- Left wall of the cover over a laser cutter's carriage: motor, cables and slide lie behind it.
- Datum: front top edge of the carriage plate, which is 20 mm thick and runs 302 mm back.
- An upright plate, 20 mm thick, stands in front of it from 266 mm below to 171 mm above the datum. Both plates' edges can take screws.
- Roof and back are one sheet, welded to this wall: top 319 mm up, back 649 mm behind, floor 30 mm up.
- A bellows' fixing tab crosses the plate's edge, 95 to 175 mm back, 2 mm above the plate.
- A cable chain, 113 x 53 mm, enters from the left, centred 400 mm back and 249 mm up. Its loop, of 172 mm radius, hangs down on the left and rolls into the housing at the far left of travel: it then starts 110 mm inside this wall at the buffer, and 118 mm with the buffer crushed by 16 mm. A guide channel, 122 mm wide with its top 280 mm up, is welded in around it.
- Chain load: about 30 N at 1 g.
- A cover, moving up and down in front, reaches 250 mm ahead.
- 300 a year.

Everything this wall meets lies in one plane, so it stays a flat blank: 1.52 mm DC01, laser cut, welded to the roof and powder coated with it. Stiffness comes from the roof's folds and from three M5 screws into the edges of the two plates.

Behind the carriage plate the lower edge follows the housing's floor, 30 mm above the datum. Along the plate it drops to just below the plate's underside, with a notch 86 mm wide for the bellows' tab. In front it reaches down 268 mm as a cheek beside the moving cover. The cheek's front edge is a shallow curve of 600 mm radius and stops about 52 mm short of the cover's front.

The chain's port is as wide as the guide channel and starts at the channel's top. It extends 70 mm below the chain, to clear the loop at the far left of travel. The chain's underside bends at 172 - 53/2 = 145.5 mm radius, so at this wall it dips 145.5 - √(145.5² - 110²) = 50 mm at the buffer, and 60 mm with the buffer crushed: with a reach of only 45 mm, the sheet edge would stand 5 to 15 mm in its way. The port's 70 mm leave about 70 - 60 = 10 mm free. Its corners match the channel's bends.

The model, in FreeCAD:

```python
"""Left housing side.

x = 0 is the middle of the sheet, y runs to the rear and z up; the brief's datum lies at y = -40, z = 1126.
"""

import math

import FreeCAD as App
import Part
from FreeCAD import Vector

RIGHT = Vector(1, 0, 0)

SKIN, PLATE = 1.52, 3.04  # sheet gauges
BEND = {SKIN: 1.6, PLATE: 3.2}  # inside radius of each gauge
CLEAR = {5: 5.5}
RAILS = {25: dict(top=40)}  # block top
BEAM_RESIN = 6
BEAM_Z = (833, 1060)
PAD = BEAM_RESIN
X_SEAT = BEAM_Z[1] + PAD
CARRIAGE_Z = X_SEAT + RAILS[25]["top"]
X_TAB_Y = (70, 120)
MOTOR_HOOD = ((262, 1000), (525, 1000), (525, 797), (497, 797), (497, 739))
CHAIN = (113, 53)
SOCKET = (120, 60)
X_TRAY_Z = (MOTOR_HOOD[0][1], 1062)
X_CHAIN_Y = 360
X_CHAIN_Z = X_TRAY_Z[0] + SKIN + SOCKET[1] / 2
X_CHAIN_R = 172
X_CHAIN_TOP = X_CHAIN_Z + 2 * X_CHAIN_R
CHAIN_HOOD, CHAIN_DIP = CHAIN[0] + 3 + 2 * PLATE, 70  # the port's width, and its reach below the chain, which dips 60 here with the buffer crushed
HOUSING_TOP = 1445
HOUSING_REAR = 609
HOUSING_LOW = 1156
CHEEK = ((-160, HOUSING_TOP), (-202, 1421), (-243, 1238), (-212, 858))
CARRIAGE = 20
CARRIAGE_REAR = 262
CARRIAGE_TOP = CARRIAGE_Z + CARRIAGE
BASE_BACK = -RAILS[25]["top"]
BASE = 20
HOUSING_SCREWS = [(BASE_BACK - BASE / 2, 1153), (BASE_BACK - BASE / 2, 1245), (250, CARRIAGE_Z + CARRIAGE / 2)]


def outline(x, corners, rounds):
    """A face in the (y, z) plane at x; rounds gives the radius of each rounded corner."""
    points = [Vector(x, y, z) for y, z in corners]
    runs = []  # start, middle and end of each arc, or a single sharp corner
    for k, (corner, p) in enumerate(zip(corners, points)):
        if corner not in rounds:
            runs.append([p])
            continue
        radius = rounds[corner]
        u = (points[k - 1] - p).normalize()
        v = (points[(k + 1) % len(points)] - p).normalize()
        half = u.getAngle(v) / 2
        reach = radius / math.tan(half)
        middle = p + (u + v).normalize() * (radius / math.sin(half) - radius)
        runs.append([p + u * reach, middle, p + v * reach])
    edges = []
    for k, run in enumerate(runs):
        edges.append(Part.LineSegment(runs[k - 1][-1], run[0]).toShape())
        if len(run) == 3:
            edges.append(Part.Arc(*run).toShape())
    return Part.Face(Part.Wire(edges))


def span(middle, size):
    return (middle - size / 2, middle + size / 2)


def knee(t):
    """The outside radius of a bend."""
    return BEND[t] + t


def window(us, vs, radius=5, depth=8):
    corners = [(us[0], vs[0]), (us[1], vs[0]), (us[1], vs[1]), (us[0], vs[1])]
    return outline(-depth, corners, {c: radius for c in corners}).extrude(RIGHT * (2 * depth))


gap, (tab0, tab1) = CARRIAGE_Z - 2, span(sum(X_TAB_Y) / 2, 86)
corners = [(HOUSING_REAR, HOUSING_LOW), (HOUSING_REAR, HOUSING_TOP), *CHEEK, (BASE_BACK + 4, CHEEK[-1][1]), (BASE_BACK + 4, gap),
           (tab0, gap), (tab0, CARRIAGE_TOP + 4), (tab1, CARRIAGE_TOP + 4), (tab1, gap), (CARRIAGE_REAR, gap), (CARRIAGE_REAR, HOUSING_LOW)]
side = outline(-SKIN / 2, corners, {CHEEK[0]: 40, CHEEK[1]: 30, CHEEK[2]: 600, CHEEK[3]: 12}).extrude(RIGHT * SKIN)

for y, z in HOUSING_SCREWS:
    side = side.cut(Part.makeCylinder(CLEAR[5] / 2, 2 * SKIN, Vector(-SKIN, y, z), RIGHT))

port = window(span(X_CHAIN_Y, CHAIN_HOOD), (X_CHAIN_TOP - CHAIN[1] / 2 - CHAIN_DIP, X_CHAIN_TOP + CHAIN[1] / 2 + 0.5 + PLATE), knee(PLATE))
side = side.cut(port)

result = side
Part.show(result)
```
